- Grips one flat blade, 4 × 2 mm, of a server cord in a C13 outlet; 10 A.
- Three such contacts together must let the cord go at 10 to 50 N. Take friction as 0.3.
- Stands on a tinned brass pad or arm, 3 to 5 mm wide, and is soldered to it.
- Sits in a plastic pocket 21.2 mm deep, 6.6 mm along the blade's width and 6 mm across its thickness at the open end. The pocket narrows by 0.5° a side toward the entry slot, which is centred in its roof and 2.3 mm wide there.
- The blade may arrive 0.35 mm off the clip's centre and must still touch both sides.
- Air in the rack reaches 45 °C.
- 1,080,000 a year.

Over a million a year calls for a part with no scrap between blanks: a plain strip, sheared to length and formed on a multi-slide. Phosphor bronze gives the spring, and tin the solderable surface.

The strip is 6 × 0.8 mm, bent into a U with two leaves that lean in to a 0.8 mm throat. A centred 2 mm blade spreads each leaf by 0.6 mm, so at 0.35 mm off centre the slacker leaf is still spread by 0.25 mm.

I estimate 9.7 N a leaf, to be tested. Three contacts then release at 6 × 9.7 × 0.3 = 17 N. The stress is highest at the base, 16.3 mm below the throat: 9.7 × 16.3 / 0.64 = 247 MPa with the blade centred. At 0.35 mm off centre the tighter leaf is spread by 0.95 mm and sees 247 × 0.95 / 0.6 = 391 MPa, still below the 500 MPa or so at which hard bronze yields.

The bends have a 1.6 mm inside radius, two thicknesses. The lips flare to lead the blade in, and a square-ended blade 0.35 mm off centre needs a mouth of 2.7 mm. Straight lips flared by 30° would open only 2.3 mm at the same height, and the blade would land on a lip's edge. So the throat's bend runs on to a 55° flare, which opens the mouth to 2.8 mm.

At 5.6 mm across and 18.6 mm tall, the clip clears the pocket's walls and roof. The slot keeps the blade within 0.15 mm of the pocket's centre, so even a leaf spread by 0.95 mm stays about 0.1 mm off the wall.

The part in OpenSCAD (millimetres):

```openscad
// C13 contact.

$fn = 96;

C13_CONTACT_W = 6;
CONTACT_T = 0.8;
CONTACT_R = 1.6;
CONTACT_BASE = 0.8;
LEAF_L = 13.9;
LEAF_LEAN = 6.5;
LIP_FLARE = 55;  // the throat's bend runs on to the flare

// The point at a length and an angle in degrees from the start.
function polar(start, length, angle) =
    start + length * [cos(angle), sin(angle)];

// The points of an arc about a centre, from one angle to another.
function arc(centre, radius, from, to) =
    let (steps = ceil(abs(to - from) / 360 * $fn))
    [for (i = [0 : steps]) polar(centre, radius, from + (to - from) * i / steps)];

width = C13_CONTACT_W;

r = CONTACT_R + CONTACT_T / 2;
r_out = CONTACT_R + CONTACT_T;

// centres of the two bends
knee = [CONTACT_BASE / 2, r_out];
leaf_end = polar(polar(knee, r, LEAF_LEAN), LEAF_L, 90 + LEAF_LEAN);
throat = polar(leaf_end, r, LEAF_LEAN);

// angles at which the throat's bend starts and ends
throat_start = 180 + LEAF_LEAN;
throat_end = 180 - LIP_FLARE;

module half_profile() {
    polygon(concat(
        // outer side, from the base up to the lip
        [[0, 0]],
        arc(knee, r_out, -90, LEAF_LEAN),
        arc(throat, CONTACT_R, throat_start, throat_end),
        // inner side, back down to the base
        arc(throat, r_out, throat_end, throat_start),
        arc(knee, CONTACT_R, LEAF_LEAN, -90),
        [[0, CONTACT_T]]
    ));
}

module clip() {
    rotate([90, 0, 90])
        linear_extrude(height = width, center = true)
            union() {
                half_profile();
                mirror([1, 0]) half_profile();
            }
}

clip();
```
